A drone's arms and camera boom are 25 mm tubes. At the hub, the legs and the boom's mount, pairs of identical clamp halves grip them between two flat plates. Design one half. Measured from the tube's axis, the plate's inner face is 15 mm away; two M3 screws pass through plates and halves 15.5 mm to each side. In line with the screws the plate also has two 2.4 mm holes, 8 mm to each side, to place the half during assembly. The plate is at least 2 mm thick and nothing may stand out beyond it. In a hard landing the tube presses on one half with about 550 N. The aircraft works outdoors, and 2,000 halves are needed a year.

At 2,000 a year a small mould pays, and glass-filled nylon is stiff enough for the grip. The tool parts at the split face, so the half-round saddle leaves the core without an undercut, the flanks and screw posts have 1° of draft, and the holes 0.6°.

The half stops 0.5 mm short of the tube's axis. Two halves therefore leave a 1 mm gap, and the screws squeeze the tube before the faces meet. The saddle is about 7 mm wide: 550 N over 25 x 6.8 mm is 3.2 MPa. An arch 2.2 mm thick backs it, and a 2.8 mm web joins the two 8 mm posts and bears on the plate.

At the split face the wall between saddle and screw hole is down to 1.2 mm, which the given screw pitch dictates. Two tapered pegs, 2 mm thick at the root and 1.6 mm high, drop into the plate's holes and stay below its far face.

The part in build123d (millimetres):

```python
"""Tube clamp. Half of a split clamp for a 25 mm tube: a saddle, two screw posts and a web with two pegs."""

import math
from build123d import *

CUT = Mode.SUBTRACT
TUBE_D = 25
CLAMP_H, CLAMP_GAP, CLAMP_PITCH, CLAMP_W = 15, 0.5, 31, 7.2
CLAMP_POST_D, CLAMP_ARCH, CLAMP_WEB, CLAMP_HOLE, DRAFT = 8, 2.2, 2.8, (3.7, 3.4), 1
PEG_D = 2
PEG_H = 1.6
PEG_SIDES = (-8, 8)
CLAMP_SIDES = (-CLAMP_PITCH / 2, CLAMP_PITCH / 2)


def outline(points, radius=0, plane=Plane.XY):
    """A sketch through the points, its corners rounded."""
    with BuildSketch(plane) as sketch:
        Polygon(*points, align=None)
        if radius:
            fillet(sketch.vertices(), radius)
    return sketch.sketch


def prism(points, z0, z1, radius=0, plane=Plane.XY, mode=Mode.ADD):
    extrude(outline(points, radius, plane.offset(z0)), z1 - z0, dir=plane.z_dir, mode=mode)


def boss(d, z0, z1, at=((0, 0),), plane=Plane.XY, mode=Mode.ADD):
    with BuildSketch(plane.offset(z0)) as sketch:
        with Locations(*at):
            Circle(d / 2)
    extrude(sketch.sketch, z1 - z0, dir=plane.z_dir, mode=mode)


def holes(d, z0, z1, at=((0, 0),), plane=Plane.XY):
    boss(d, z0, z1, at, plane, CUT)


height = CLAMP_H - CLAMP_GAP
lean = height * math.tan(math.radians(DRAFT))
wedge = lambda w: [(-w / 2, CLAMP_GAP), (w / 2, CLAMP_GAP), (w / 2 - lean, CLAMP_H), (lean - w / 2, CLAMP_H)]
with BuildPart() as part:
    boss(TUBE_D + 2 * CLAMP_ARCH, -CLAMP_W, CLAMP_W, plane=Plane.YZ)
    prism(wedge(CLAMP_W), *CLAMP_SIDES, plane=Plane.XZ, mode=Mode.INTERSECT)
    prism(wedge(CLAMP_WEB), *CLAMP_SIDES, plane=Plane.XZ)
    with Locations(*[(0, y, CLAMP_GAP + height / 2) for y in CLAMP_SIDES]):
        Cone(CLAMP_POST_D / 2, CLAMP_POST_D / 2 - lean, height)
        Cone(CLAMP_HOLE[0] / 2, CLAMP_HOLE[1] / 2, height, mode=CUT)
    holes(TUBE_D, -CLAMP_W, CLAMP_W, plane=Plane.YZ)
    with Locations(*[(0, y, CLAMP_H + PEG_H / 2) for y in PEG_SIDES]):
        Cone(PEG_D / 2, PEG_D / 2 - 0.3, PEG_H)

result = part.part
```
